- Hangs a spray nozzle below a drone's motor, out of the way of the arm, and leads its hose down.
- Datum: the rod's upper end, in the floor of a moulded socket. The socket is 14.5 mm wide and 34 mm deep.
- The nozzle has a collar for a 14.29 mm rod, 14 mm deep, and takes the hose on its centre line. It should start 150 to 200 mm below the datum.
- The hose is 6 mm outside, bends to no less than 15 mm radius and arrives from the side, just below the socket.
- Nozzle mass: about 40 g, plus vibration and knocks from crops.
- Wet with farm chemicals.
- 8,000 a year.

The nozzle's collar sets the outside at 14.29 mm, a stock tube size. I take 6061-T6 tube with a 1.6 mm wall, saw it to 173 mm, drill it once and anodise it.

The 11.1 mm bore lets the 6 mm hose run inside, where crops can't snag it, and brings it to the nozzle on the centre line.

The hose enters by an 8.5 mm port, 43.5 mm below the upper end. Its edge is then 5 mm clear of the socket, so glue stays out of it. The extra 2.5 mm of width lets the hose slant as it turns down. The port goes through one wall only; drilling both would weaken the rod close to where it bends most and gain nothing.

The model, in FreeCAD:

```python
"""Lance rod. The hose enters by a side port and runs inside to the nozzle."""

import FreeCAD as App
import Part
from FreeCAD import Vector

ROD_D, ROD_WALL, ROD_L = 14.29, 1.6, 173
ROD_PORT, ROD_PORT_D = 43.5, 8.5
X = Vector(1, 0, 0)
Z = Vector(0, 0, 1)


rod = Part.makeCylinder(ROD_D / 2, ROD_L, Vector(0, 0, 0), -Z)
rod = rod.cut(Part.makeCylinder(ROD_D / 2 - ROD_WALL, ROD_L, Vector(0, 0, 0), -Z))
rod = rod.cut(Part.makeCylinder(ROD_PORT_D / 2, ROD_D, Vector(0, 0, -ROD_PORT), -X))

result = rod
Part.show(result)
```
